Two identical supports carry the tilt shaft of a robot's camera head. The datum is the shaft's axis.

- The turntable they stand on lies 86 mm below. It has clearance holes for M4 screws 15 mm to each side and a 4 mm dowel in the middle.
- Bearing: 6805 (25 × 37 × 7), pressed in from one face.
- Cover halves close against both edges, 48 mm apart. They need M4 threads 30 and 67 mm below the axis, and seats for 6 mm hollow dowels, 4 mm deep, round the upper ones.
- An M6 thread 24 mm from the axis, 45 deg below the horizontal, takes a home switch in one support and a stop screw in the other.
- A push on a camera puts 150 N along the shaft or 250 N across it.
- 200 supports a year; dry inside the covers.

Two supports must hold one shaft in line, so the bearing seat, its shoulder and the outline are milled in one set-up from 6061-T6.

The plate is 10 mm thick. The seat is 36.98 mm across, for a press fit, and 8 mm deep; the remaining 2 mm form a shoulder with a 33 mm opening. Along the shaft, 150 N at 86 mm gives 12.9 N m at the foot, where 48 × 10 mm has 800 mm³ of section modulus: 16 MPa.

The width of 48 mm follows the covers, and the top is rounded to 24 mm radius about the axis. Foot and edge threads lie in the middle of the thickness, with 3 mm of metal on each side. The M6 hole keeps 2.5 mm to the bearing seat. Every support has it, so the same part serves left and right.

The model, in CadQuery:

```python
"""Upright."""

import math
import cadquery as cq

TILT_Z = 1005
TILT_RANGE = (-45, 90)
TABLE_Z = (905, 919)
MAGNET_R = 24
UPRIGHT_X, UPRIGHT_T, UPRIGHT_W, UPRIGHT_SCREW_Y, TILT_BEARING_X = 54, 10, 48, 15, 55
COVER_SCREW_Z, COVER_SLEEVE = (938, 975), (4.2, 6, 8)  # hollow dowels round the upper screws centre the covers on the tilt axis
DOWEL = (4, 12)
PITCH = {3: 0.5, 4: 0.7, 5: 0.8, 6: 1, 8: 1.25, 10: 1.5, 12: 1.75, 16: 2}


def polar(radius, angle):
    return radius * math.cos(math.radians(angle)), radius * math.sin(math.radians(angle))


def holes(body, d, face, points, depth):
    return body.copyWorkplane(face).pushPoints(points).hole(d, depth)


def tapped(body, size, face, points, depth):
    """Blind threads, with the tap drill three pitches deeper."""
    body = holes(body, size, face, points, depth)
    return holes(body, size - PITCH[size], face, points, depth + 3 * PITCH[size])


FOOT_THREAD = 9
EDGE_THREAD = 14
FOOT_DOWEL_DEPTH = 7
UPRIGHT_TAP = polar(MAGNET_R, -90 - TILT_RANGE[0])  # middle of the M6 thread: it takes the home switch in the left upright, the stop screw in the right one
UPRIGHT_H = TILT_Z - TABLE_Z[1]
SEAT_D, SEAT_WAY, SEAT_DEPTH = 36.98, 33, TILT_BEARING_X + 7 - UPRIGHT_X  # N7


def make_upright():
    """Bears the tilt shaft, whose axis is z; the foot lies toward -y"""
    half, middle = UPRIGHT_W / 2, UPRIGHT_T / 2
    upright = (
        cq.Workplane("XY")
        .moveTo(-half, 0)
        .lineTo(-half, -UPRIGHT_H)
        .lineTo(half, -UPRIGHT_H)
        .lineTo(half, 0)
        .threePointArc((0, half), (-half, 0))
        .close()
        .extrude(UPRIGHT_T)
    )
    seat = (
        cq.Workplane("XZ")
        .polyline([(0, 0), (SEAT_D / 2 + 0.5, 0), (SEAT_D / 2, 0.5), (SEAT_D / 2, SEAT_DEPTH), (SEAT_WAY / 2, SEAT_DEPTH), (SEAT_WAY / 2, UPRIGHT_T), (0, UPRIGHT_T)])
        .close()
        .revolve(360, (0, 0, 0), (0, 1, 0))
    )
    upright = upright.cut(seat)  # 6805 bearing

    foot = cq.Workplane("XZ", origin=(0, -UPRIGHT_H, middle))
    upright = tapped(upright, 4, foot, [(s * UPRIGHT_SCREW_Y, 0) for s in (-1, 1)], FOOT_THREAD)
    for s in (-1, 1):
        edge = cq.Workplane(cq.Plane(origin=(s * half, 0, middle), xDir=(0, 1, 0), normal=(s, 0, 0)))
        upright = tapped(upright, 4, edge, [(z - TILT_Z, 0) for z in COVER_SCREW_Z], EDGE_THREAD)
        upright = holes(upright, COVER_SLEEVE[1], edge, [(COVER_SCREW_Z[1] - TILT_Z, 0)], COVER_SLEEVE[2] / 2)
    upright = holes(upright, DOWEL[0], foot, [(0, 0)], FOOT_DOWEL_DEPTH)
    top = cq.Workplane("XY", origin=(0, 0, UPRIGHT_T))
    return holes(upright, 6, top, [UPRIGHT_TAP], UPRIGHT_T)


result = make_upright()
```
